The inner end of an aircraft's arm, a laminate tube of 30 mm outside and 27 mm bore, is squeezed by a clamp with about 5 kN and needs support from inside. Measured from the tube's end, the clamp covers 2 to 48 mm. At 25 mm two M3 × 8 screws come in from opposite sides through the tube's wall, and their points stop 10 mm from the axis; they must find a thread here. A motor plug 16.4 mm across, with three leads, is drawn through the bore during assembly. A plastic holder for that plug then snaps into the mouth: it has a 23.9 mm body and barbs 24.9 mm across, which catch 9 mm behind the mouth's face. The leads must not rub on the tube's cut edge. Yearly need: 2,400.

The sleeve has to back a thin wall, hold two screws and still leave a clear bore. It is turned from 6061-T6 tube, bored from both ends and anodised.

At 26.8 mm outside it leaves 0.1 mm all round for adhesive. It reaches 50 mm into the tube, past the clamp's far edge at 48. A lip 1.5 mm thick and 29 mm across stops it at the tube's end and covers the cut edge.

To save weight, the wall is 1.4 mm toward the mouth and only 0.9 mm beyond the screws. Around the screws the bore narrows to 19 mm over a 5 mm band. That gives a 3.9 mm wall tapped M3, of which the screws use 3.4 mm, and their points stay 0.5 mm short of the bore. The 16.4 mm plug still passes. Slopes of 45° on both sides of the band guide it.

The mouth is bored 24 mm for the holder. A groove of 25 mm diameter, 2.5 mm wide, starts 9 mm behind the face and takes the barbs.

The part in build123d (millimetres):

```python
"""Tube sleeve. Bonded into the tube's root. Both pin screws end inside its band, so the bore stays free for the leads and their plug"""

from build123d import *

ROOT_R = 114
TUBE_D = 30
TUBE_FROM = 89
SLEEVE_D = 26.8
SLEEVE_BORE = 25
SLEEVE_L = 50
SLEEVE_LIP = 1.5
BAND_BORE, BAND_L = 19, 5  # the root sleeve's thick band, in which the pin screws end
MOUTH_BORE, GROOVE_AT, GROOVE_W = 24, 9, 2.5  # the root sleeve's inner end, and the groove that the plug holder snaps into


def turned(profile):
    """A solid of revolution about z through (radius, z)."""
    with BuildPart() as part:
        with BuildSketch(Plane.XZ):
            Polygon(*profile, align=None)
        revolve(axis=Axis.Z)
    return part.part


def sleeve_body(length, mouth=SLEEVE_BORE, inside=()):
    """A liner for the tube's end, from z = 0 inward: it takes the clamps' squeeze, and its lip keeps the leads off the cut edge."""
    bore, seat, lip = SLEEVE_BORE / 2, SLEEVE_D / 2, TUBE_D / 2 - 0.5
    return turned([(mouth / 2, 0.5 - SLEEVE_LIP), (mouth / 2 + 0.5, -SLEEVE_LIP), (lip, -SLEEVE_LIP), (lip, 0), (seat, 0), (seat, length - 0.5), (seat - 0.5, length), (bore, length), *inside])


middle, bore, mouth, band, groove = ROOT_R - TUBE_FROM, SLEEVE_BORE / 2, MOUTH_BORE / 2, BAND_BORE / 2, GROOVE_AT - SLEEVE_LIP
top, bottom = middle + BAND_L / 2, middle - BAND_L / 2
body = sleeve_body(SLEEVE_L, MOUTH_BORE, [(bore, top + bore - band), (band, top), (band, bottom), (mouth, bottom - mouth + band),
                                          (mouth, groove + GROOVE_W), (bore, groove + GROOVE_W), (bore, groove), (mouth, groove)])
with BuildPart() as sleeve:
    add(body)
    with Locations(Plane.YZ), Locations((0, middle)):
        Cylinder(3 / 2, 2 * TUBE_D, mode=Mode.SUBTRACT)  # M3

result = sleeve.part
```
